Three hand controls sit on the plastic front of a baggage vehicle: a mode selector, a reset button and an emergency stop. The 3.5 mm plastic flexes and can't keep the selector from turning. Provide a plate to go under them, on the outside.

Measure from the vehicle's middle, looking at the front. All controls are 22 mm types, centred 383 mm above the ground: selector 60 to the left, reset 5 to the left, stop 54 to the right. Each has a collar 29.5 mm across, and a threaded neck that passes the plastic and is clamped from behind. The selector has a locating lug 3 mm wide and 1.3 mm deep that reaches 12.65 mm above its centre. The stop also has a yellow disc, 66 mm across.

The plastic face is flat from 290 to 470 high. Hands hit the stop hard, and wet gloves use the rest.

The selector's lug sets the main detail: its hole has a notch 3.2 mm wide that reaches 12.85 mm up from the centre, so metal and not plastic takes the twist. The other two holes are plain, all three 22.5 mm.

The plate is flat 5052 sheet, 1.52 mm thick, 162 by 62 mm with 3 mm corners, its middle 3 mm left of the vehicle's. It joins the three controls, so a blow on the stop spreads over a wider piece of the plastic face. To the left it runs 24 mm past the selector's centre. To the right it runs 24 mm past the stop's centre too, and stops short of the yellow disc's rim, which overhangs it by 9 mm. A plate 10 mm shorter on the right would end 14 mm past the stop's centre: the collar, 14.75 mm in radius, would hang 0.75 mm over its edge, and a blow wouldn't be spread to that side.

It needs no screws of its own; the controls' own rings clamp it to the face. Laser cutting gives outline, holes and notch together. Tumbling takes the edge off for bare hands, and anodising keeps it clean in the wet.

The part in build123d (millimetres):

```python
"""Control panel, seen from the front: x runs right from the vehicle's middle, y up from the controls' centres (383 above the ground), z out from the plastic face. Names that end in _Y give places along x."""

from build123d import *

SKIN = 1.52
SWITCH_HOLE = 22.5
SELECTOR_Y = -60
RESET_Y = -5
FRONT_STOP_Y = 54
CONTROL_PANEL = (162, 62)
CONTROL_PANEL_Y = -3  # the plate runs 24 past the outer controls' centres, so that it backs their whole collars
FRONT_SWITCHES = (SELECTOR_Y, RESET_Y, FRONT_STOP_Y)
SWITCH_NOTCH = (3.2, 12.85)
HIGH = (Align.CENTER, Align.CENTER, Align.MAX)


def holes(places, d, depth, above=0.0):
    """Round holes down from each place, in the part being built."""
    with Locations(*[p * Pos(0, 0, above) for p in places]):
        Cylinder(d / 2, depth + above, align=HIGH, mode=Mode.SUBTRACT)


with BuildPart() as panel:
    with BuildSketch():
        with Locations((CONTROL_PANEL_Y, 0)):
            RectangleRounded(*CONTROL_PANEL, 3)
    extrude(amount=SKIN)
    holes([Pos(y, 0, SKIN) for y in FRONT_SWITCHES], SWITCH_HOLE, SKIN)
    with Locations((SELECTOR_Y, 0, 0)):
        Box(*SWITCH_NOTCH, SKIN, align=(Align.CENTER, Align.MIN, Align.MIN), mode=Mode.SUBTRACT)

result = panel.part
```
